Deep in a tap's body, the lower end of the swinging spout needs something to run on.
- The body's bore is 20 mm.
- The spout's spigot is 19.7 mm across, brass, with a groove 17.46 mm across and 7.2 mm long that starts 1.9 mm from its end. The part lives in this groove and has to be fitted from that end by hand.
- Side load: 1,120 N for a moment when somebody leans on the outlet; otherwise only the spout's own weight tipping it.
- It must keep the two brass surfaces apart and turn smoothly.
- It sits in the water stream, cold or up to 80 °C.
- Needed: 12,000 a year.

Two brass surfaces would rub here, so I put moulded acetal between them. The ring is 19.94 across in the 20 bore, and its 17.5 bore sits on the groove's floor. That leaves the spigot's brass 0.15 clear all round.

It fills the groove's length but for 0.2: at 7 long, the load spreads to 1,120 / (17.5 x 7) = 9 MPa. Pressure is higher at the edge when the spout tips, which acetal stands briefly but not as a lasting load.

A 2 mm slit lets the ring open over the spigot's end with under 1% of bending strain, and gives it room to lengthen in hot water instead of seizing. One outer edge is tapered to enter the bore. A 0.2 flat opposite the slit takes the moulding gate.

CAD program (FreeCAD, mm):

```python
"""Guide ring. The lower bearing."""

import FreeCAD as App
import Part
from FreeCAD import Vector

SOCKET_D = 20
GUIDE_D = SOCKET_D - 0.06
GUIDE_BORE = 17.5
GUIDE_L = 7
RING_D = 24.8
RING_GAP = 2
GATE_FLAT = 0.2

profile = [(GUIDE_BORE / 2, 0), (GUIDE_D / 2 - 0.3, 0), (GUIDE_D / 2, 0.6), (GUIDE_D / 2, GUIDE_L), (GUIDE_BORE / 2, GUIDE_L)]

outline = Part.makePolygon([Vector(x, 0, z) for x, z in profile + profile[:1]])
ring = Part.Face(outline).revolve(Vector(0, 0, 0), Vector(0, 0, 1), 360)
gap = Part.makeBox(RING_D / 2, RING_GAP, 20, Vector(-RING_D * 3 / 4, -RING_GAP / 2, -10))
flat = Part.makeBox(1, SOCKET_D, 20, Vector(GUIDE_D / 2 - GATE_FLAT, -SOCKET_D / 2, -10))

result = ring.cut(gap).cut(flat).removeSplitter()
Part.show(result)
```
